Needed 240 times a year, this small axle carries an acetal idler gear, bored 4.05 mm, in the finger drive of a prosthetic hand, and also lines up the gear case with the piece it is mounted on. With one outer face of the case as datum, it passes through 4.0 mm holes in both walls of a stack 6.5 mm thick, and an M2.5 screw with a 4.7 mm head runs through it and clamps the stack; beyond the datum face it must locate in a 5 mm reamed seat. The gear turns at 450 rpm in grease and loads it sideways with 35 N; sweat may reach its ends.

Axle, dowel and screw all want the same line, so one hollow turned sleeve serves for the three. Stainless 303 turns easily and resists sweat.

- The shank is 3.96 mm across, which slides into the 4.0 mm holes by hand and gives the gear 0.09 mm of play.
- It is 6.4 mm long, 0.1 mm less than the stack. The screw therefore clamps the case through the head, and the shank's end never holds it apart.
- The head, 4.96 mm across and 1.2 high, is the dowel in the 5 mm seat, and the screw's head bears on it.
- The 2.7 mm bore clears the M2.5 screw and leaves a 0.63 mm wall, enough for 35 N carried between two supports.
- Both ends are chamfered 0.3 mm to find their holes. Shank and head are turned in one chucking, so they run true to each other.

The part in build123d (millimetres):

```python
"""Idler sleeve. Origin under the head."""

from build123d import *

LEAD_IN = 0.3
GEAR_PLATE_T = 1.5
GEAR_ROOM = 4
COVER_T = 1
END_PLAY = 0.1
GEAR_FLOOR = GEAR_PLATE_T + GEAR_ROOM
CASE_H = GEAR_FLOOR + COVER_T
SLEEVE_D, SLEEVE_PLAY, SLEEVE_BORE, SLEEVE_HEAD_D, SLEEVE_HEAD_T = 4, 0.04, 2.7, 5, 1.2  # axle of the idler, and dowel between the gear case and the 5 mm seat
SLEEVE_L = CASE_H - END_PLAY
LOW = (Align.CENTER, Align.CENTER, Align.MIN)
HIGH = (Align.CENTER, Align.CENTER, Align.MAX)

with BuildPart() as sleeve:
    Cylinder((SLEEVE_D - SLEEVE_PLAY) / 2, SLEEVE_L, align=HIGH)
    Cylinder((SLEEVE_HEAD_D - SLEEVE_PLAY) / 2, SLEEVE_HEAD_T, align=LOW)
    rims = sleeve.edges().filter_by(GeomType.CIRCLE).sort_by(Axis.Z)
    chamfer([rims[0], rims[-1]], LEAD_IN)
    Hole(SLEEVE_BORE / 2)

result = sleeve.part
```
